Until launch, the crew handrail on a space robot's base must be kept from knocks and scratches, which could later cut a glove.

- Datum: the rail's top face and its left end.
- The rail is 430 mm long, 19 mm thick and 35 mm high, with its edges bevelled by 2.5 mm.
- Two posts of the same thickness carry it. They stand in blocks of 90 x 90 mm, whose tops lie 155 mm below the rail's top.
- The guard covers rail and posts from both sides and from above, and overhangs both ends.
- It goes on and comes off upward, by hand and without tools.
- Clean assembly hall; no load but its own weight and light knocks.
- One a year.

A cover that lifts off without tools can simply hang on the rail, so this is one folded sheet, open below. PET of 2 mm is tough enough for light knocks and softer than the rail's metal. For one piece, laser cutting and a hot bend over a form need no mould.

The bends have an inside radius of 12 mm, six times the thickness, which is gentle on the sheet. They also set the width. The flat between them must seat the 19 mm rail, so 20 mm of flat and two radii make 44 mm inside.

The sides hang 153 mm down and end 2 mm above the blocks. Longer sides would stand on the blocks, which are wider than the guard, and lift it off the rail.

At the top it overhangs the rail by 17 mm on the left and 29 on the right. The ends slope in toward the hem, where 5 and 9 mm remain.

CAD program (FreeCAD, mm):

```python
"""Rail guard. A folded sheet that lies over the handrail until flight.
It is drawn where it hangs on the robot: the rail runs along x from its left end at x = 5, with its middle at y = 800 and its top face at z = 798."""

import math

import FreeCAD as App
import Part
from FreeCAD import Vector

BOX_Y = (693, 1020)
RAIL_Y = 800
RAIL_TOP = 798
GUARD_T, GUARD_WIDE, GUARD_BEND, GUARD_TOP, GUARD_HEM = 2, 44, 12, (-12, 464), (0, 444, 645)  # the handrail's cover: ends of its top; ends and height of its hem

top = RAIL_TOP + GUARD_T
shoulder = RAIL_TOP - GUARD_BEND
bottom = top - 400


def section_point(y, z):
    return Vector(-500, RAIL_Y + y, z)


inner = GUARD_WIDE / 2
outer = inner + GUARD_T
bend_y = inner - GUARD_BEND
outer_mid = (GUARD_BEND + GUARD_T) * math.sqrt(0.5)
inner_mid = GUARD_BEND * math.sqrt(0.5)

# folded section, open at the bottom
p1 = section_point(-outer, bottom)
p2 = section_point(-outer, shoulder)
p3 = section_point(-bend_y, top)
p4 = section_point(bend_y, top)
p5 = section_point(outer, shoulder)
p6 = section_point(outer, bottom)
p7 = section_point(inner, bottom)
p8 = section_point(inner, shoulder)
p9 = section_point(bend_y, RAIL_TOP)
p10 = section_point(-bend_y, RAIL_TOP)
p11 = section_point(-inner, shoulder)
p12 = section_point(-inner, bottom)

section = Part.Wire([
    Part.LineSegment(p1, p2).toShape(),
    Part.Arc(p2, section_point(-bend_y - outer_mid, shoulder + outer_mid), p3).toShape(),
    Part.LineSegment(p3, p4).toShape(),
    Part.Arc(p4, section_point(bend_y + outer_mid, shoulder + outer_mid), p5).toShape(),
    Part.LineSegment(p5, p6).toShape(),
    Part.LineSegment(p6, p7).toShape(),
    Part.LineSegment(p7, p8).toShape(),
    Part.Arc(p8, section_point(bend_y + inner_mid, shoulder + inner_mid), p9).toShape(),
    Part.LineSegment(p9, p10).toShape(),
    Part.Arc(p10, section_point(-bend_y - inner_mid, shoulder + inner_mid), p11).toShape(),
    Part.LineSegment(p11, p12).toShape(),
    Part.LineSegment(p12, p1).toShape(),
])
sheet = Part.Face(section).extrude(Vector(1000, 0, 0))

# outline seen from the side
outline = Part.makePolygon([
    Vector(GUARD_TOP[0], 0, top),
    Vector(GUARD_TOP[0], 0, shoulder),
    Vector(GUARD_HEM[0], 0, GUARD_HEM[2]),
    Vector(GUARD_HEM[1], 0, GUARD_HEM[2]),
    Vector(GUARD_TOP[1], 0, shoulder),
    Vector(GUARD_TOP[1], 0, top),
    Vector(GUARD_TOP[0], 0, top),
])
guard = sheet.common(Part.Face(outline).extrude(Vector(0, BOX_Y[1], 0)))

result = guard
Part.show(result)
```
